Shop air drives a small welded metal bellows inside a vacuum chamber, and its fixed end needs a fitting that lets the air in, guides the moving parts and stops them on the way back. From the plane where the bellows is welded on, the steel air block's face lies 2.5 mm behind, with a 4.3 mm socket 2.8 mm deep; ahead, the bellows (16 mm outside, 10 mm inside) is 12 mm long at rest and 18 mm at full stroke, and its moving cap carries a 2.96 mm pilot, 10 mm long, pointing back along the axis. The cap must come to rest at 12 mm under a 25 N spring. Supply is at most 6.9 bar gauge with vacuum outside, which makes 105 N of thrust, leakage must stay under 1e-9 mbar·L/s through 130 °C bakes, and 200 fittings are needed yearly.

Everything here lies on one axis, so the fitting is turned in one piece. 316L suits it because the part is first brazed to the block and then welded to the bellows.

A 16 mm lip, 1 mm thick, matches the bellows' rim for the weld. Behind it, a 6.6 mm neck holds the lip 1.5 mm clear of the block, and a 4.26 mm plug leaves a 0.02 mm brazing gap all round in the socket. Air thrust, 0.79 MPa × 133 mm² = 105 N, presses the neck against the block instead of pulling the joint open.

The 9 mm tube inside the bellows does three jobs. It keeps the folds from buckling sideways, with 0.5 mm of room all round. Its end, 12 mm out, is the rear stop. Its 3 mm bore guides the cap's pilot, which is still 4 mm inside at full stroke. Because the pilot fills that bore, air leaves through a 1.5 mm cross hole near the lip, which stays open at rest.

The model, in build123d:

```python
"""Bellows flange."""

from build123d import *

EDGE, PLAY = 0.3, 0.04
VENT_D = 1.5
AIR_BORE = 3
BELLOWS_D = 16
BELLOWS_L = 12
LIP_T = 1
NECK_D, NECK_L, PLUG_D, PLUG_L, STOP_D, PORT_AT = 6.6, 1.5, 4.3, 2.6, 9, 1.5


def rod(d, z0, z1, mode=Mode.ADD):
    with Locations((0, 0, (z0 + z1) / 2)):
        Cylinder(d / 2, z1 - z0, mode=mode)


def bore(d, z0, z1, places=((0, 0),)):
    with Locations(*places):
        rod(d, z0, z1, Mode.SUBTRACT)


def bevel(part, size, *rims):
    """Chamfers the round edges given as (diameter, z)."""
    circles = part.edges().filter_by(GeomType.CIRCLE)
    chamfer([e for e in circles for d, z in rims if abs(e.radius - d / 2) + abs(e.arc_center.Z - z) < 1e-4], size)


back = -LIP_T - NECK_L - PLUG_L
with BuildPart() as flange:
    rod(BELLOWS_D, -LIP_T, 0)
    rod(NECK_D, -LIP_T - NECK_L, 0)
    rod(PLUG_D - PLAY, back, 0)
    rod(STOP_D, 0, BELLOWS_L)  # guides the folds and the cap, and is the rear stop
    bevel(flange, EDGE, (PLUG_D - PLAY, back), (STOP_D, BELLOWS_L))
    bore(AIR_BORE, back, BELLOWS_L)
    bore(VENT_D, -STOP_D, STOP_D, [Pos(0, 0, PORT_AT) * Rot(X=90)])

result = flange.part
```
